In a painting robot, the cable harness climbs through a fixed steel tube on the vertical axis and twists as the robot turns. This part protects the harness at each rim of the tube.

- Tube: 46 mm bore, rims chamfered 0.5 mm; 53 mm outside at the lower end, 55 mm at the upper.
- Harness: seven rubber- and plastic-sheathed lines in a bundle 40 mm across. It bends over the rims.
- Motion: 170° of twist each way, with some sliding, for years and without lubricant.
- It must not work loose, and the harness must meet no sharp edge on its way in or out.
- Surroundings: dry, clean air.
- 400 a year, two per robot.

The sheaths rub here dry, so I choose acetal, which slides well without grease and is softer than the steel rim. Turning from rod suits a round part in these numbers.

The shank is 46.08 mm across and 14 mm long. Its 0.08 mm of interference holds it in the 46 mm bore when new, but not surely for years. Across this bore acetal shrinks about 0.0045 mm more than steel for each °C, so 18 °C of cooling frees a plain shank, and less will do once the acetal has crept; the lower bush could then drop out and bare the steel rim. So the shank has a bead 46.8 mm across and 2 mm wide, centred 7 mm from the flange, which snaps into a groove in the tube. The bead slopes toward the inner end, to go in, and is square toward the flange, to stay. Going in squeezes it by 0.8 mm, or 1.7%, from which acetal springs back. It then catches 0.4 mm a side, of which even 40 °C of cooling takes only 0.09 mm, and it lies free in the groove, so it doesn't creep. I ask the tube's designer for that groove at each end, 47 mm across and 2.4 mm wide, centred 7 mm from the rim; without it the bush still goes in, but the bead stays squeezed, creeps and catches on nothing. A flange, 52 mm across and 3 mm thick, stops the bush at the right depth and covers most of the steel rim.

The 42 mm bore leaves 1 mm all round the bundle and about 2 mm of wall. At the flange it opens in two slopes to 46 mm, so a bending cable meets no square corner. The inner end opens to 44 mm, so the harness doesn't catch as it is pulled through. One shape serves both rims.

The model, in FreeCAD:

```python
"""Sleeve bush."""

import FreeCAD as App
import Part
from FreeCAD import Vector

LEAD = 0.5  # lead-in on seats and spigots

SLEEVE_BORE = 46
SHANK_D, BEAD_D = SLEEVE_BORE + 0.08, 46.8  # the bead snaps into a groove in the sleeve: its slope leads it in, and its square side holds it
RIM_D = 52

# keeps the harness off each rim of the sleeve
# square outside corners are broken by LEAD, but stay square beside a face too short for it, as at the shank's inner end
outside = [
    (SHANK_D / 2, -14),
    (SHANK_D / 2, -8),
    (BEAD_D / 2, -7),
    (BEAD_D / 2, -6),
    (SHANK_D / 2, -6),
    (SHANK_D / 2, 0),
    (RIM_D / 2 - LEAD, 0),
    (RIM_D / 2, LEAD),
    (RIM_D / 2, 3 - LEAD),
    (RIM_D / 2 - LEAD, 3),
]
bore = [(22, -14), (21, -11), (21, 1), (21.6, 2.4), (23, 3)]

outline = outside + bore[::-1]
points = [Vector(r, 0, z) for r, z in outline + outline[:1]]
section = Part.Face(Part.makePolygon(points))

result = section.revolve(Vector(0, 0, 0), Vector(0, 0, 1), 360)
Part.show(result)
```
